Carriers of sample plates ride on a short belt deck, and something must close its far end. Datum: the belts' top surface on the deck's centre line, in the plane where the side rails end.
- Carrier: 376 wide, 22 high, 15 kg, arriving at up to 0.3 m/s.
- Design load: 200 N outwards, at worst at one point in the middle.
- Rails: end faces 10 wide, centred at ±199, each with M4 threads 9 deep at 8 and 36 below the belts.
- A cabinet wall begins 9.5 beyond the rail ends, with an opening whose lower edge is 25 to 28 below the belts. The cabinet's top is 35 above the belts.
- It must come off, so that the deck can be taken out.
- 200 a year, indoors, in sight of users.

A flat plate across both rail ends does the job with four screws and no bends. It is laser cut from 5052-H32, 416 wide and 68 high, and powder coated black because it shows. Its top edge stands 24 above the belts, 2 more than the carrier.

Thickness follows from the single-point load. Over 398 between the screws, 200 N gives 19,900 N mm. At 4 mm the section modulus is 181 mm³ and the stress 110 MPa. At 3 mm it would be 195 MPa, about the yield point.

The plate is still springy. Left free, it would bow about 10 mm under that load; after 5.5 its lower edge meets the wall below the opening. A carrier's stiff edge is 376 wide and bears close to the rails, where the plate hardly moves.

The part in CadQuery (millimetres):

```python
"""End stop. x points outwards from the middle of the rails' length, y across the deck and z up from the belts; the brief's datum is at x = 294."""

import cadquery as cq

CLEAR = {3: 3.4, 4: 4.5, 5: 5.5, 6: 6.6, 8: 9.0}

RAIL_L = 588
RAIL_T = 10
RAIL_Y = 194
END_STOP_Z, END_STOP_T, END_STOP_SCREW_Z = (-44, 24), 4, (-8, -36)

RAIL_MID = RAIL_Y + RAIL_T / 2
END_BAR_Y = RAIL_Y + RAIL_T + 4
END_STOP_SCREWS = [(y, z) for y in (-RAIL_MID, RAIL_MID) for z in END_STOP_SCREW_Z]

stop = (
    cq.Workplane("YZ", origin=(RAIL_L / 2, 0, sum(END_STOP_Z) / 2))
    .rect(2 * END_BAR_Y, END_STOP_Z[1] - END_STOP_Z[0])
    .extrude(END_STOP_T)
    .edges("|X")
    .fillet(3)
    .copyWorkplane(cq.Workplane("YZ", origin=(RAIL_L / 2 + END_STOP_T, 0, 0)))
    .pushPoints(END_STOP_SCREWS)
    .hole(CLEAR[4], END_STOP_T)
)

result = stop
```
